- One of two posts of a column that is jacked between floor and roof and guides a carriage. Datum: the post's middle; x forward, y outboard, z along it.
- End plates close it at z ±2357.5.
- A guide bar of 127 mm runs outboard, at x 20. Nine M20 cap screws, heads 30 mm, hold it from the post's side at z 0, ±520, ±1040, ±1560 and ±2080.
- A jack barrel of 130 mm reaches 665 mm into each end, at x −20. Its hoses enter from behind, near z ±400.
- A gauge block sits behind at y 40, z ±1710: two M6 screws 70 apart, and a pipe.
- Cable clips, M8, sit outboard at x −88, z 0 and ±925.
- The carriage passes at x 140.
- Load: 90 kNm fore and aft, 157 kN along the post.
- Left and right should be the same part. 24 a year.

The post has to house the jacks and resist bending, so a closed tube suits better than an H-beam. I take S355 tube of 254 × 203.2 × 12.7 mm, sawn to 4715 mm and drilled.

At a hose hole, the weakest section, bending gives 90 kNm / 683 cm³ = 132 MPa and the jack 157 kN / 10,240 mm² = 15 MPa, well below 355. Inside, 228.6 × 177.8 mm takes the barrel and the screw heads beside it. The front face stays 13 mm behind the carriage.

The bar's screws go in through 32 mm holes in the inboard wall, which pass their 30 mm heads, and through 22 mm holes in the outboard wall. Hoses enter by 25 mm holes in the back, the gauge's pipe by 14 mm ones.

All holes are mirrored about the middle, so turning the post end for end makes the other side.

The model, in CadQuery:

```python
"""Upright."""

import cadquery as cq

CLEAR = {3: 3.4, 5: 5.5, 6: 6.6, 8: 9, 10: 11, 12: 13.5, 16: 17.5, 20: 22, 24: 25}
BOTH = (-1, 1)  # below and above the middle


def grid(xs, ys):
    return [(x, y) for x in xs for y in ys]


HOSE_HOLE = 25
UPRIGHT, UPRIGHT_X, COLUMN_LOW, COLUMN_TOP = (254, 203.2, 12.7), 2150, 230, 4945
COLUMN_BAR_X = 2170
BAR_SEATS = [520 * k for k in range(-4, 5)]
BAR_ACCESS = 32
UPRIGHT_HOSE_Z = 400  # the jacks' hoses enter this far below and above the middle
CLIP_X = 2062
CLIP_ZS = (-925, 0, 925)
GAUGE_Y, GAUGE_Z, GAUGE_WAY = 40, 1710, 14  # how far outboard, how far below and above the middle, and the hole for the pipe
SENSOR_SCREWS = (-35, 35)


def box_section(size, length):
    width, height, wall = size
    inside = (
        cq.Workplane("XY")
        .box(width - 2 * wall, height - 2 * wall, length)
        .edges("|Z")
        .fillet(wall)
    )
    return cq.Workplane("XY").box(width, height, length).edges("|Z").fillet(2 * wall).cut(inside)


def bar_screw_holes(tube, x):
    """A tube's holes for its guide bar, which lies toward +y: the screws go in through the far wall."""
    seats = grid(BAR_SEATS, (x,))
    return (
        tube.copyWorkplane(cq.Workplane("ZX"))
        .pushPoints(seats)
        .circle(CLEAR[20] / 2)
        .cutBlind(UPRIGHT[1])
        .copyWorkplane(cq.Workplane("ZX"))
        .pushPoints(seats)
        .circle(BAR_ACCESS / 2)
        .cutBlind(-UPRIGHT[1])
    )


# the right one is turned end for end
part = box_section(UPRIGHT, COLUMN_TOP - COLUMN_LOW)
part = (
    part.copyWorkplane(cq.Workplane("YZ"))
    .pushPoints([(0, way * UPRIGHT_HOSE_Z) for way in BOTH])
    .circle(HOSE_HOLE / 2)
    .cutBlind(-UPRIGHT[0])
)
part = bar_screw_holes(part, COLUMN_BAR_X - UPRIGHT_X)
part = (
    part.copyWorkplane(cq.Workplane("ZX"))
    .pushPoints(grid(CLIP_ZS, (CLIP_X - UPRIGHT_X,)))
    .circle(8 / 2)
    .cutBlind(UPRIGHT[1])
)
part = (
    part.copyWorkplane(cq.Workplane("YZ"))
    .pushPoints([(GAUGE_Y, way * GAUGE_Z) for way in BOTH])
    .circle(GAUGE_WAY / 2)
    .cutBlind(-UPRIGHT[0])
    .copyWorkplane(cq.Workplane("YZ"))
    .pushPoints([(GAUGE_Y, way * GAUGE_Z + z) for way in BOTH for z in SENSOR_SCREWS])
    .circle(6 / 2)
    .cutBlind(-UPRIGHT[0])
)

result = part
```
